Background: a robot's chest is bolted on top of its tilting waist plate, with a gap between them for flanges and screw heads.

Requirements, for each of four bolting points in a 72 x 140 mm rectangle:
- Hold the chest's 3 mm steel floor 17 mm above the 8 mm aluminium waist plate.
- Let an M6 x 30 screw pass from above into the plate's thread.
- Carry the chest when it bows 15°. With 27 kg, centred 330 mm above the plate and 45 mm ahead of the pattern's middle, that presses about 300 N on each front point.
- Stay stiff under the screw's preload, about 9 kN.
- Indoor use; 600 a year.

Preload decides this part, not the chest's weight. The screw's 9 kN goes straight through it, and the 300 N from bowing only changes that slightly.

I use a tube 17 mm long, with a 6.6 mm bore for the M6 screw and 16 mm outside. After the 0.5 mm chamfers each end bears on 142 mm², so the preload makes 63 MPa. That is well inside what 6061-T6 aluminium and the aluminium plate under it can take. A thinner tube would press harder into the plate and rock more easily.

Separate tubes keep the chest floor a simple bent sheet. They are turned, drilled and parted off from 16 mm bar, with no second operation except tumbling. All four in a robot should come from one batch, so that their lengths match.

The model, in FreeCAD:

```python
"""Chest spacer."""

import FreeCAD as App
import Part
from FreeCAD import Vector

SHEET = 3
CLEARANCE = {3: 3.4, 4: 4.5, 5: 5.5, 6: 6.6, 8: 9}
WAIST_PLATE_Z = 801
CHEST_Z = 815


def sleeve(bore, outside, length, edge=0.3):
    """A tube with broken outer edges."""
    body = Part.makeCylinder(outside / 2, length)
    rims = [e for e in body.Edges if isinstance(e.Curve, Part.Circle)]
    body = body.makeChamfer(edge, rims)
    return body.cut(Part.makeCylinder(bore / 2, length + 2, Vector(0, 0, -1)))


result = sleeve(CLEARANCE[6], 16, CHEST_Z + SHEET - WAIST_PLATE_Z, 0.5)
Part.show(result)
```
